Please design the foot of a floor-mounted robot arm, 400 a year. Datum: the floor and the arm's vertical axis.

Four M20 screws at ±175 mm both ways hold it to a steel plate. On top, at 185 mm, sits a round flange with 24 M10 screws on a 360 mm circle, the first at 7.5°, and a spigot 309.8 across and 5 long. At the rear, 235 mm behind the axis, a connector panel needs a flat face with six M5 threads at 0 and ±104 across and 24 and 146 up, and a 190 × 104 window at 85 up. Cables loop inside, up to 150 mm from the axis, and rise through the top. A 150 × 24 × 8 gauge bar hangs at the front on one M8, 201 out and 170 up.

A crash puts 15 kN m of overturning and 3.1 kN m of twist through it. It stands in grit and spray, and must be closed from below by a 3 mm sheet on a 1.5 mm gasket.

The part is a stiff hollow drum with a cable bay, so it is a cored sand casting in ductile iron, milled on its joint faces. At 400 a year the pattern pays.

Overturning toward a corner pulls the opposite anchor with 15/(0.35 × √2) = 30 kN. Feet 28 mm high carry that into a 16 mm drum wall. The sole is relieved by 4 mm between the feet on three sides.

The deck is 25 mm thick and its M10 threads stop at 18, so no screw hole lets water in. The spigot finds a 310 mm bore, 6 deep, and an O-ring groove lies between the bore and the screws. The opening inside is 280 mm, wide enough for the cables.

The bay is cast on at the rear with the same wall. Underneath, an 11 mm ledge sunk 9 mm takes the cover on 14 M4. With the gasket squeezed to 1.25 mm, the screw heads stay 0.75 mm off the floor. Walls have 1.5° of draft.

The model, in FreeCAD:

```python
"""Base."""

import math

import FreeCAD as App
import Part
from FreeCAD import Vector

DRAFT = 1.5
CLEARANCE = {3: 3.4, 4: 4.5, 5: 5.5, 6: 6.6, 8: 9, 10: 11, 12: 13.5, 20: 22}
COUNTERBORE = {4: 8, 5: 10, 6: 11, 8: 15, 10: 18, 12: 20, 20: 36}
GLAND = {1.5: 2.5, 2: 3}  # O-ring cord: twice the depth of its groove; 17% and 25% squeeze
LARGE_CORD = 2


def ring(pcd, count, start=0, skip=()):
    """A bolt circle: pitch circle, places, first angle and the places left out."""
    return [polar(pcd / 2, start + 360 * k / count) for k in range(count) if k not in skip]


def polar(r, angle):
    return r * math.cos(math.radians(angle)), r * math.sin(math.radians(angle))


def grid(a, b):
    return [(u, v) for u in a for v in b]


BASE_R, BASE_H, BASE_WALL, BASE_DECK = 208, 185, 16, 25
FOOT_AT, FOOT_R, FOOT_H, FOOT_ROOT = 175, 30, 28, 80
ANCHORS, ANCHOR_M, ANCHOR_SEAT = grid((-FOOT_AT, FOOT_AT), (-FOOT_AT, FOOT_AT)), 20, 25
BASE_OPENING = 280
BASE_PILOT = 310
BASE_PILOT_H = 6
BAY_X, BAY_W, BAY_H, BAY_Z = -235, 236, 162, 85  # connector bay at the rear
WINDOW = (190, 104, 14)
BAY_SCREWS = grid((-104, 0, 104), (-61, 61))
SOLE_RECESS = 9
SOLE_LEDGE = 11
SOLE_SCREWS = (
    ring(2 * (BASE_R - BASE_WALL) + SOLE_LEDGE, 12, 15, (5, 6))
    + grid([BAY_X + BASE_WALL - SOLE_LEDGE / 2], (-52, 52))
    + [(-205, side * (BAY_W / 2 - BASE_WALL + SOLE_LEDGE / 2)) for side in (1, -1)]
)
SOLE_RELIEF, RELIEF_ANGLES = (140, 4), (0, 90, 270)  # wide and high, between the feet
BAR_X, BAR_Z, BAR_SIZE = 201, 158, (150, 24, 8)  # gauge bar for zeroing axis 1
PEDESTAL_M, PEDESTAL_BOLTS = 10, ring(360, 24, 7.5)
BASE_SEAL = 325
SLOPE = math.tan(math.radians(DRAFT))
ORIGIN, AXIS = Vector(0, 0, 0), Vector(0, 0, 1)


def top(z):
    return App.Placement(Vector(0, 0, z), App.Rotation())


def under(z):
    """A plane that looks down; its points are (x, -y)."""
    return App.Placement(Vector(0, 0, z), App.Rotation(Vector(1, 0, 0), 180))


def front(x, y=0, z=0):
    """A plane that looks along +X; its points are (y, z)."""
    return App.Placement(Vector(x, y, z), App.Rotation(Vector(0, 1, 0), Vector(0, 0, 1), Vector(1, 0, 0)))


def rear(x, y=0, z=0):
    """A plane that looks along -X; its points are (-y, z)."""
    return App.Placement(Vector(x, y, z), App.Rotation(Vector(0, -1, 0), Vector(0, 0, 1), Vector(-1, 0, 0)))


def outline(points, inset=0):
    """A closed outline through corners (u, v) or (u, v, radius); a convex one can be inset."""
    ends = []
    for k, corner in enumerate(points):
        at, before, after = (Vector(p[0], p[1], 0) for p in (corner, points[k - 1], points[(k + 1) % len(points)]))
        a, b = (before - at).normalize(), (after - at).normalize()
        half = math.acos(a.dot(b)) / 2
        inward = (a + b).normalize()
        at = at + inward * (inset / math.sin(half))
        if len(corner) == 2:
            ends.append((at, None, at))
            continue
        radius = corner[2] - inset
        reach = radius / math.tan(half)
        ends.append((at + a * reach, at + inward * (radius / math.sin(half) - radius), at + b * reach))
    edges = []
    for k, (start, middle, end) in enumerate(ends):
        if middle is not None:
            edges.append(Part.Arc(start, middle, end).toShape())
        edges.append(Part.LineSegment(end, ends[(k + 1) % len(ends)][0]).toShape())
    return Part.Wire(edges)


def oblong(u0, u1, v0, v1, radius):
    return [(u0, v0, radius), (u1, v0, radius), (u1, v1, radius), (u0, v1, radius)]


def turn(points, z=0):
    """Revolves an outline of (radius, height) about the Z axis."""
    face = Part.Face(outline(points)).rotated(ORIGIN, Vector(1, 0, 0), 90)
    return face.translated(Vector(0, 0, z)).revolve(ORIGIN, AXIS, 360)


def rise(points, height, edge, taper=DRAFT):
    """Raises an outline with draft, and rounds its top edge."""
    upper = outline(points, height * math.tan(math.radians(taper))).translated(Vector(0, 0, height))
    solid = Part.makeLoft([outline(points), upper], True, True)
    return solid.makeFillet(edge, [e for e in solid.Edges if e.CenterOfMass.z > height - 0.01])


def holes(plane, points, d, depth):
    down = plane.Rotation.multVec(Vector(0, 0, -1))
    return [Part.makeCylinder(d / 2, depth, plane.multVec(Vector(u, v, 0)), down) for u, v in points]


def tapped(plane, points, m, depth=None):
    return holes(plane, points, m, depth or 2 * m + 2)


def counterbored(z, points, m, depth, room):
    """Clearance holes under seats that lie at height z."""
    return holes(top(z), points, CLEARANCE[m], depth) + holes(top(z + room), points, COUNTERBORE[m], room)


def bore(z, d, depth, lead):
    """A seat with its lead-in."""
    return turn([(0, -depth), (d / 2, -depth), (d / 2, -lead), (d / 2 + lead, 0), (0, 0)], z)


def blend(part, radius):
    """Rounds a casting's inside corners."""
    def normal(face, at):
        return face.normalAt(*face.Surface.parameter(at)).normalize()

    def hollow(edge):
        faces = part.ancestorsOfType(edge, Part.Face)
        if len(faces) != 2:
            return False
        at = edge.valueAt((edge.FirstParameter + edge.LastParameter) / 2)
        a, b = (normal(face, at) for face in faces)
        return a.dot(b) < 0.98 and part.isInside(at + (a - b).normalize() * 0.3, 1e-6, False)

    return part.makeFillet(radius, [edge for edge in part.Edges if hollow(edge)])


def face_gland(d, cord):
    """The groove of an O-ring in a face: inside, outside, deep."""
    middle = d - GLAND[cord] + cord
    return middle - 1.36 * cord, middle + 1.36 * cord, GLAND[cord] / 2


def face_groove(d, cord, z):
    inner, outer, deep = face_gland(d, cord)
    return turn([(inner / 2, -deep), (outer / 2, -deep), (outer / 2, 0), (inner / 2, 0)], z)


def base_skin():
    skin = turn([(0, 0), (BASE_R, 0), (BASE_R - SLOPE * BASE_H, BASE_H, 5), (0, BASE_H)])
    tip, root = FOOT_AT + FOOT_R, math.sqrt((BASE_R - 8) ** 2 - FOOT_ROOT ** 2)
    foot = rise([(root, FOOT_ROOT), (tip + 4, tip + 4, FOOT_R), (FOOT_ROOT, root)], FOOT_H, 5, 3)
    for angle in range(0, 360, 90):
        skin = skin.fuse(foot.rotated(ORIGIN, AXIS, angle)).removeSplitter()
    lean = SLOPE * BAY_H
    bay = Part.Face(outline([(-BAY_W / 2, 0), (BAY_W / 2, 0), (BAY_W / 2 - lean, BAY_H, 10), (lean - BAY_W / 2, BAY_H, 10)]))
    bay = bay.transformed(rear(-BASE_R / 2).toMatrix()).extrude(Vector(BAY_X + BASE_R / 2, 0, 0))
    skin = skin.fuse(bay).removeSplitter()
    return blend(skin.Solids[0], 6)


def base_room():
    r, roof = BASE_R - BASE_WALL, BASE_H - BASE_DECK
    room = turn([(0, -10), (r, -10), (r - SLOPE * roof, roof, 12), (BASE_OPENING / 2, roof, 4), (BASE_OPENING / 2 - 1, BASE_H + 10), (0, BASE_H + 10)])
    bay = rise(oblong(BAY_X + BASE_WALL, -BASE_R / 2, BASE_WALL - BAY_W / 2, BAY_W / 2 - BASE_WALL, 8), BAY_H - 6, 3)
    return room.fuse(bay.translated(Vector(0, 0, -10))).removeSplitter()


def sole(margin, height):
    """The base's opening in the sole, grown by a margin."""
    half = BAY_W / 2 - BASE_WALL + margin
    bay = Part.Face(outline(oblong(BAY_X + BASE_WALL - margin, -BASE_R / 2, -half, half, 8 + margin)))
    return Part.makeCylinder(BASE_R - BASE_WALL + margin, height).fuse(bay.extrude(Vector(0, 0, height))).removeSplitter()


base = base_skin().cut(base_room())
base = base.cut(sole(SOLE_LEDGE, SOLE_RECESS)).removeSplitter()
base = base.cut(tapped(under(SOLE_RECESS), SOLE_SCREWS, 4))
relief = Part.makeBox(BASE_R / 2, *SOLE_RELIEF, Vector(BASE_R - BASE_R / 4, -SOLE_RELIEF[0] / 2, 0))
for angle in RELIEF_ANGLES:
    base = base.cut(relief.rotated(ORIGIN, AXIS, angle))
base = base.cut(bore(BASE_H, BASE_PILOT, BASE_PILOT_H, 1))
base = base.cut(face_groove(BASE_SEAL, LARGE_CORD, BASE_H))
base = base.cut(tapped(top(BASE_H), PEDESTAL_BOLTS, PEDESTAL_M, 18))
base = base.cut(counterbored(ANCHOR_SEAT, ANCHORS, ANCHOR_M, ANCHOR_SEAT, FOOT_H - ANCHOR_SEAT + 4))
window = Part.Face(outline(oblong(-WINDOW[0] / 2, WINDOW[0] / 2, -WINDOW[1] / 2, WINDOW[1] / 2, WINDOW[2])))
window = window.transformed(rear(BAY_X, 0, BAY_Z).toMatrix())
base = base.cut(window.extrude(Vector(BASE_WALL + 8, 0, 0)))
base = base.cut(tapped(rear(BAY_X, 0, BAY_Z), BAY_SCREWS, 5, 10))
# ledge of the gauge bar
base = base.cut(Part.makeBox(20, BAR_SIZE[0], BASE_H, Vector(BAR_X, -BAR_SIZE[0] / 2, BAR_Z)))
base = base.cut(tapped(front(BAR_X, 0, BAR_Z + BAR_SIZE[1] / 2), [(0, 0)], 8, 14))

result = base.removeSplitter()
Part.show(result)
```
